Drips from a carousel must be kept off the motors of nine equal lifts that stand around its centre at steps of 13.85 degrees. For one lift, take the deck under its platform as datum, 235 mm from that centre (X right, Y outward, Z up): the motor spans X -21 to 21 and Y 81 to 110, and its top is at Z 45. Two M3 screws with 5.5 mm heads stand at Y 78.5, on spacers that end at Z 51 for X -11 and at Z 51.5 for X 20.75; the column and its wiring take the room up to Y 69, and nothing may reach beyond Y 150. Each lift is removed singly, so each needs a cover of its own, 90 a year, without gaps between them.

One long cover would tie the lifts together, so each gets its own strip that overlaps the next. It is 0.5 mm white PET film, cut by laser: light, waterproof, and flexible enough to be lifted at an overlap.

The strip is 134 mm long and 45 mm deep. It reaches 48 mm to the left of the lift's middle and 86 mm to the right, so neighbours overlap by about 50 mm. The taller right spacer tilts it by 0.5 mm in 31.75 mm. Its long end therefore rises and lies over the next strip instead of butting against it.

At the rear the strip extends past the motor, to Y 112 or more above it. The front edge runs at a slant and passes about 1 mm behind the screw head of the next lift, so that screw can be undone with the overlap in place.

Two 3.4 mm holes take the screws. The strip stays flat, with no bends.

The model, in build123d:

```python
"""Cover strip, drawn level. X and Y run from the brief's datum; Z = 0 is the underside, which lies on the spacers, not the deck."""

from build123d import *

CLEARANCE = {2: 2.4, 2.5: 2.9, 3: 3.4}  # ISO 273, medium
MOTOR_Y = 81
COLUMN_AT = Vector(8, 37, 0)
COLUMN_LOW_T = 10.5
BRACKET_X1 = 23
BRACKET_T = 5
RIGHT_CHEEK_X = COLUMN_AT.X + COLUMN_LOW_T
CHEEK_LINE_X = (RIGHT_CHEEK_X + BRACKET_X1) / 2
STRIP_T = 0.5
STRIP_OUTLINE = [(-48, 112), (-48, 83), (-40, 70), (77, 76.5), (86, 84), (86, 95), (75, 95), (75, 102), (10, 115)]
STRIP_SCREW_X, STRIP_HOLE_D = (-11, CHEEK_LINE_X), CLEARANCE[3]
STRIP_HOLES = [(x, MOTOR_Y - BRACKET_T / 2) for x in STRIP_SCREW_X]

with BuildPart() as strip:
    with BuildSketch():
        Polygon(*STRIP_OUTLINE, align=None)
        with Locations(*STRIP_HOLES):
            Circle(STRIP_HOLE_D / 2, mode=Mode.SUBTRACT)
    extrude(amount=STRIP_T)

result = strip.part
```
